One on each side, these parts clamp the upper yoke of a transformer core and carry its terminals. The yoke is 192 long and 32 high. Dimensions in mm: x from its middle, depth inward from its side face, height from its top.

- Clamping: M6 bolts in 8 mm sleeves, x ±80, 16 below the top.
- Terminal strip, 95 x 22, seated 5 above the top, 13 inward: M3 screws at x ±42.75.
- Posts for a guard or cable clips: 7.1 body, M4, x ±53, 13 inward.
- Earth screw: M4, 13 inward, x 80, at the right seen from outside. Only one side has it; the bolt below it earths the other side's part through 12 mm steel washers on bare steel. The other bolt is insulated from that part.

The coil bulges out below the yoke, starting 33 below its top. The two parts must not meet over the core's 66 depth. Cables and terminals weigh little; the bolts' clamping is the main load. The core is hot, and the whole is dipped in varnish. Make one design for both sides: 200 a year.

A bolted face and a terminal shelf at right angles make a plain angle. It is DC01 steel, 2 mm thick, laser-cut with one bend of 2 mm inside radius, then painted black with the earth seat left bare, and also the outer face round both bolt holes, 12 mm across, for the washers. The bolt that earths the other side's part is at the right of one part and at the left of the other, so both seats are bare.

It runs the yoke's full 192 mm, so the sheets are pressed along their whole length. The upright leg is 36 mm high and ends 31 mm below the yoke's top, which leaves 2 mm to the coil. The flat leg is 32 mm deep and turns inward over the core. It holds the 22 mm strip and stays clear of its opposite number. Its underside stands 3 mm above the yoke.

The bolt holes are 8.3 mm, for the sleeves. The flat leg is too thin for good threads, so it has seats for clinched parts: 4.2 mm for M3 nuts, 7.1 mm for posts and 5.4 mm for the M4 earth nut. All lie on one line. Both sides get every hole, which keeps it to one part.

The model, in build123d:

```python
"""Top angle, drawn upside down: z runs down from the terminal strip's seat, 5 above the yoke; y runs inward from the outer face, 2 outside the yoke's side; x runs to the left seen from outside."""

from build123d import *

CLINCH_HOLE = {3: 4.2, 4: 5.4}
TONGUE = 64
LEG = TONGUE / 2
CORE_W = 6 * LEG
CORE_H = 5 * LEG
CORE_Z = 84
BOLT_X, BOLT_Z = (CORE_W - LEG) / 2, (CORE_H - LEG) / 2
BOLT_HOLE = 8.3
ANGLE_T = 2
TOP_W, TOP_H, TOP_Z = 32, 36, 169
TAPS = ["out 0", "out 100", "out 110", "spare", "in 200", "in 208", "in 230", "in 0"]
WAY = 9.5
STRIP_Y = 15
STRIP_PITCH = (len(TAPS) + 1) * WAY
GUARD_PITCH = 106
POST_D = 7.1
TOP_SEATS = [(s * pitch / 2, d) for pitch, d in ((STRIP_PITCH, CLINCH_HOLE[3]), (GUARD_PITCH, POST_D)) for s in (-1, 1)] + [(-BOLT_X, CLINCH_HOLE[4])]  # x and hole of clinch parts


def angle(width, height, bolt_z):
    """A steel angle along x with its heel at the origin, flat leg toward +y, and the core bolts' holes in the upright leg."""
    with BuildPart() as bar:
        with BuildSketch(Plane.YZ) as section:
            Polygon((0, 0), (width, 0), (width, ANGLE_T), (ANGLE_T, ANGLE_T), (ANGLE_T, height), (0, height), align=None)
            for corner, radius in ((0, 2 * ANGLE_T), (ANGLE_T, ANGLE_T)):
                fillet(section.vertices().sort_by_distance((corner, corner, 0))[0], radius)
        extrude(amount=CORE_W / 2, both=True)
        fillet(bar.edges().filter_by(Axis.Z).group_by(Axis.Y)[-1] + bar.edges().filter_by(Axis.Y).group_by(Axis.Z)[-1], 2)
        with Locations(Plane.XZ), Locations((-BOLT_X, bolt_z), (BOLT_X, bolt_z)):
            Hole(BOLT_HOLE / 2)
    return bar.part


blank = angle(TOP_W, TOP_H, TOP_Z - CORE_Z - BOLT_Z)
with BuildPart() as top:
    add(blank)
    for x, d in TOP_SEATS:
        with Locations((x, STRIP_Y)):
            Hole(d / 2)

result = top.part
```
